Between the two elbow plates of a sprung lamp arm, 9.6 mm apart, run three square tubes 8 mm wide. Each has a 0.8 mm nylon washer on the near side; your piece takes up the far side, closes the front edge and stops the lower arm.

Datum: the main pivot, M4. The other pivots, M3, lie 35.5 mm behind and 6.3 mm up, and 7 mm behind and 35.8 mm up. A 3.8 mm cross post stands 3 mm forward and 11.2 mm down.

Stay inside the plates' outline: 6.5 mm round the pivots, 4 mm round the post, with a front hollow of 11 mm radius centred 6 mm behind and 17 mm up, and a lower one of 7 mm radius centred 9 mm behind and 15 mm down. Keep 9 mm round the main pivot free for a tube end, above washer height.

The tube on the rear pivot runs down and forward. Stop it at 34 degrees from level, against 2.5 N m. 60,000 a year.

One PA6 moulding can be washer, cover and buffer at once, because nylon slides on coated steel and lands softly.

Its cheek is 0.8 mm thick and has the plates' outline, so it serves all three pivots as their far washer and cannot turn. The hole for the cross post is 4.2 mm, a loose fit.

From the cheek a 2 mm wall rises along the front hollow. It ends 0.3 mm short of the other plate, so tightening the pivots squeezes the tubes and not the wall.

The stop is a rounded pad, 2 mm thick, lying along the tube's upper face at 34°, from 15 to 23 mm off the rear pivot. The moment becomes 2.5 / 0.019 = 130 N there. Over 8 × 6 mm of flat tube that is 2.7 MPa. A strut ties the pad's far end to the wall. The bending in strut and pad is the point to test.

The part in OpenSCAD (millimetres):

```openscad
/* Elbow filler. Closes the elbow's hollow; its cheek is the far washer of all three pivots, and it carries the lower arm's back stop. */

$fn = 192;
eps = 0.01;

function polar(length, angle) = length * [cos(angle), sin(angle)];

LOWER_ANGLE = 54.8;
LOWER_LINK = polar(36, 10);
UPPER_ANGLE = 137.3;
UPPER_LINK = polar(36.5, 79);
LOWER_SWING = [-21, 48.4];
UPPER_SWING = [-45.5, 87];
TUBE = 8;
HOLE_M3 = 3.2;
HOLE_M4 = 4.3;
EAR_R = 6.5;
WASHER_T = 0.8;
GAP = TUBE + 2 * WASHER_T;
FILLER_WALL = 2;
FILLER_H = GAP - 0.3;
FILLER_DRAFT = 0.8;
STOP_POST_AT = 11.6;
STOP_POST_R = 1.9;
STOP_POST_HOLE = 4.2;
STOP_POST = polar(STOP_POST_AT, UPPER_ANGLE + UPPER_SWING[1] + asin((TUBE / 2 + STOP_POST_R) / STOP_POST_AT));

// Direction in which the belt's run from wheel a to wheel b faces outwards.
function run_angle(a, b) =
    let (way = b[0] - a[0])
    atan2(way.y, way.x) - acos((a[1] - b[1]) / norm(way));

// The outline of a belt laid anticlockwise round [centre, radius] wheels; a negative radius makes a hollow.
function belt(wheels) =
    let (n = len(wheels))
    [for (i = [0 : n - 1])
        let (
            wheel = wheels[i],
            start = run_angle(wheels[(i + n - 1) % n], wheel),
            end = run_angle(wheel, wheels[(i + 1) % n]),
            turn = wheel[1] > 0 ? (end - start + 720) % 360 : -((start - end + 720) % 360),
            steps = ceil(abs(turn) / 360 * $fn)
        )
        for (k = [0 : steps]) wheel[0] + polar(wheel[1], start + turn * k / steps)];

HOLLOW = [[6, 17], -11];
ELBOW_OUTLINE = [[[0, 0], EAR_R], [STOP_POST, 4], [[9, -15], -7], [LOWER_LINK, EAR_R], [UPPER_LINK, EAR_R], HOLLOW];
ELBOW_HOLES = [[[0, 0], HOLE_M4], [LOWER_LINK, HOLE_M3], [UPPER_LINK, HOLE_M3]];

module plate(outline, holes, thickness) {
    linear_extrude(thickness)
        difference() {
            polygon(outline);
            for (hole = holes)
                translate(hole[0]) circle(d = hole[1]);
        }
}

wall_h = FILLER_H - WASHER_T + eps; // the walls' feet sink into the plate by eps
inset = wall_h * tan(FILLER_DRAFT); // what the draft takes off each side at the top

// A wall along the hollow's edge, as far as it lies in the window.
module rim(window) {
    inner = -HOLLOW[1];
    outer = inner + FILLER_WALL;
    intersection() {
        translate(HOLLOW[0])
            rotate_extrude()
                polygon([[inner, 0], [outer, 0], [outer - inset, wall_h], [inner + inset, wall_h]]);
        hull() {
            translate([0, 0, -eps]) linear_extrude(eps) polygon(window);
            translate([0, 0, wall_h]) linear_extrude(eps) offset(delta = -inset) polygon(window);
        }
    }
}

// A straight drafted wall with round ends.
module bar(a, b) {
    hull()
        for (p = [a, b])
            translate(p) cylinder(h = wall_h, r1 = r, r2 = r - inset);
}

// Fills an inner corner up to a drafted round about its centre.
module inner_corner(centre, inside, radius) {
    difference() {
        linear_extrude(wall_h) polygon(concat([centre], inside));
        translate([centre.x, centre.y, -eps])
            cylinder(h = wall_h + 2 * eps, r1 = radius, r2 = radius + inset);
    }
}

r = FILLER_WALL / 2;
back = LOWER_ANGLE + LOWER_SWING[0];
pad = [for (along = [23, 15]) LOWER_LINK + polar(TUBE / 2 + r, back + 90) - polar(along, back)];
strut_end = [13, 7];
strut = strut_end - pad[0];
lean = atan2(strut.y, strut.x);

module walls() {
    rim([[9.5, 3], [21, 3], [21, 24], [14, 29], [9.5, 24]]);
    bar(pad[0], pad[1]); // the rear tube lands here
    bar(pad[0], strut_end);

    // fillet between pad and strut
    half = (lean - back) / 2;
    reach = 2 * r / tan(half);
    inner_corner(
        pad[0] + polar(2 * r / sin(half), back + half),
        [pad[0] + polar(reach, lean), pad[0], pad[0] + polar(reach, back)],
        r
    );

    // sharp corners where the strut's two sides meet the rim
    rim_r = FILLER_WALL - HOLLOW[1];
    for (side = [-1, 1]) {
        across = polar(side * r, lean + 90);
        from_hollow = strut_end + across - HOLLOW[0];
        up = from_hollow * polar(1, lean);
        slide = -up - sqrt(up * up - from_hollow * from_hollow + rim_r * rim_r);
        corner = strut_end + across + polar(slide, lean);
        inner_corner(corner, [corner - across, corner + (HOLLOW[0] - corner) * r / rim_r], 0);
    }
}

module filler() {
    union() {
        plate(belt(ELBOW_OUTLINE), concat(ELBOW_HOLES, [[STOP_POST, STOP_POST_HOLE]]), WASHER_T);
        translate([0, 0, WASHER_T - eps]) walls();
    }
}

filler();
```
